Please design the driving wheel of a nutrunner's offset gear. z is measured rearward from the front wall of its cavity.

It turns a 25-tooth wheel at about one to one, 32.5 mm away: module 1.25, 25° pressure angle, profile shift −0.4, face 44. That wheel delivers 150 N m and runs down at up to 475 r/min.

The cavity is 38 in diameter, with 44.2 free between hard wear plates. Needle cups support the part: 20 bore at z −16.3 to −0.3, and 25 bore at z 46.3 to 62.3. The needles run directly on it.

Drive comes from the rear through a male spline at z 35.5 to 45.5: module 0.8, 21 teeth, 20°, 18.4 over the tips. The shaft behind it is thinner.

Grease lubrication, and 500,000 tightenings between overhauls. We need 300 a year.

Twenty-six teeth against 25 share no common factor, so the same pair of teeth seldom meets. A profile shift of +0.92 fills the 32.5 centre distance and gives a 37.05 tip circle, inside the 38 cavity.

At 150 N m the mate's 15.9 working radius means 10.6 kN between the teeth. Over a 44 face that is about 1,530 MPa at the pitch point, which calls for 16MnCr5, hobbed and carburised. The flanks are not ground, so their life has to be tested.

The journals, 20 and 25, are part of the wheel and are ground for the needles. Each is 17 long with a 0.5 radius at its foot. The larger one is at the rear because the drive enters there: a 19 mm bore leaves 3 mm of wall.

The internal spline starts 16 in from the rear end and is 11 long, nearly all of it under the teeth. A 6 mm groove beyond it takes the broach's chips.

The model, in FreeCAD:

```python
"""Input gear. Here z = 0 is the end of the small journal, 16 in front of the cavity's front wall."""

import FreeCAD as App
import Part
from FreeCAD import Vector
from math import acos, cos, degrees, pi, radians, sin, sqrt, tan


class Gear:
    """Involute teeth, one of them on +x; their tips are turned down by short modules."""

    def __init__(self, module, teeth, shift=0, backlash=0.06, short=0, pressure=20):
        self.module = module
        self.teeth = teeth
        self.shift = shift
        self.backlash = backlash
        self.pressure = pressure
        self.pitch = module * teeth
        self.tip = self.pitch + 2 * module * (1 + shift - short)
        self.root = self.pitch - 2 * module * (1.25 - shift)


def polar(r, angle):
    return Vector(r * cos(radians(angle)), r * sin(radians(angle)), 0)


AXIS = Vector(0, 0, 1)
LEAD_IN = 0.5  # chamfer of bores
SHOULDER_R = 0.5  # at the foot of a hardened journal
INPUT_WHEEL = Gear(1.25, 26, 0.92, 0.08, 0.1, 25)
SPLINE = Gear(0.8, 21, backlash=-0.06)
SOCKET_BORE, SOCKET_ROOTS = 15.8, 18.7
CHIP_D = SOCKET_ROOTS + 0.3  # a blind socket is cut by a rotary broach into a groove for the chips, where a gear shop would shape it
HK2516 = (25, 32, 16)
HK2016 = (20, 26, 16)
FACE_W = 44
STUB_L = 17
TEETH_END, WHEEL_CHIP_ROOM = STUB_L + FACE_W, 6
INPUT_L = TEETH_END + STUB_L
INPUT_SOCKET = (INPUT_L - 27, INPUT_L - 16)


def wheel_blank(gear, length, socket):
    """Small journal, teeth and large journal, in which the socket lies between two z.

    Outside and inside as (diameter, z) with z rising; a third number is a chamfer, or a radius if negative.
    """
    start, end = socket
    outside = [(HK2016[0], 0, 1), (HK2016[0], STUB_L, -SHOULDER_R),
               (gear.tip, STUB_L, 0.3), (gear.tip, TEETH_END, 0.3),
               (HK2516[0], TEETH_END, -SHOULDER_R), (HK2516[0], length, 1)]
    inside = [(0, 0), (0, start - WHEEL_CHIP_ROOM),
              (CHIP_D, start - WHEEL_CHIP_ROOM), (CHIP_D, start),
              (SOCKET_BORE, start), (SOCKET_BORE, end, LEAD_IN),
              (CHIP_D, end), (CHIP_D, length, LEAD_IN)]
    return outside, inside


def half_section(outside, inside):
    """Half the section of a turned piece, in the plane XZ."""
    corners = [(Vector(d / 2, 0, z), *edge) for d, z, *edge in [*outside, *reversed(inside)]]
    edges, ends = [], []
    for k, (here, *edge) in enumerate(corners):
        size = abs(edge[0]) if edge else 0
        before, after = [(corners[j % len(corners)][0] - here).normalize() for j in (k - 1, k + 1)]
        first, last = here + before * size, here + after * size
        if ends:
            edges.append(Part.LineSegment(ends[-1], first).toShape())
        if edge and edge[0] > 0:
            edges.append(Part.LineSegment(first, last).toShape())
        elif edge:
            middle = here + (before + after) * (size * (1 - sqrt(0.5)))
            edges.append(Part.Arc(first, middle, last).toShape())
        ends += [first, last]
    edges.append(Part.LineSegment(ends[-1], ends[0]).toShape())
    return Part.Face(Part.Wire(edges))


def flank(gear, inner, outer):
    """Radius and angle off a tooth's middle, along its side from the inner diameter to the outer."""
    pressure = radians(gear.pressure)
    base = gear.pitch / 2 * cos(pressure)
    thickness = gear.module * (pi / 2 + 2 * gear.shift * tan(pressure)) - gear.backlash
    first = max(base, inner / 2)
    radii = [first + (outer / 2 - first) * (k / 4) ** 1.5 for k in range(5)]
    side = [(r, degrees(thickness / gear.pitch + tan(pressure) - pressure - tan(acos(base / r)) + acos(base / r))) for r in radii]
    return [(inner / 2, side[0][1]), *side] if first > inner / 2 else side


def spline(points):
    curve = Part.BSplineCurve()
    curve.interpolate(points)
    return curve.toShape()


def teeth(gear, inner, outer, start, end):
    """A gear's body between two z: one tooth and its gap, patterned round the axis."""
    side, step = flank(gear, inner, outer), 360 / gear.teeth
    rise, fall = [[polar(r, way * a) for r, a in side] for way in (-1, 1)]
    tooth = [
        spline(rise[-5:]),
        Part.Arc(rise[-1], Vector(outer / 2, 0, 0), fall[-1]).toShape(),
        spline(fall[-5:]),
    ]
    if len(side) > 5:
        tooth = [Part.LineSegment(rise[0], rise[1]).toShape(), *tooth, Part.LineSegment(fall[1], fall[0]).toShape()]
    tooth.append(Part.Arc(fall[0], polar(inner / 2, step / 2), polar(inner / 2, step - side[0][1])).toShape())
    outline = Part.Wire([edge.rotated(Vector(0, 0, 0), AXIS, k * step) for k in range(gear.teeth) for edge in tooth])
    return Part.Face(outline).translated(Vector(0, 0, start)).extrude(AXIS * (end - start))


def hob(shape, gear, start, end):
    disc = Part.makeCylinder(gear.tip / 2 + 1, end - start, Vector(0, 0, start))
    gaps = disc.cut(teeth(gear, gear.root, gear.tip + 0.1, start, end))
    return shape.cut(gaps)


def broach(shape, gear, start, end):
    return shape.cut(teeth(gear, SOCKET_BORE - 0.1, SOCKET_ROOTS, start, end))


gear = INPUT_WHEEL
socket = INPUT_SOCKET

wheel = half_section(*wheel_blank(gear, INPUT_L, socket)).revolve(Vector(0, 0, 0), AXIS, 360)
# the seam of the turned faces goes where both the hob and the broach cut it away
wheel.rotate(Vector(0, 0, 0), AXIS, 2.5 * 360 / gear.teeth)
wheel = hob(wheel, gear, STUB_L, TEETH_END)
wheel = broach(wheel, SPLINE, *socket)

result = wheel
Part.show(result)
```
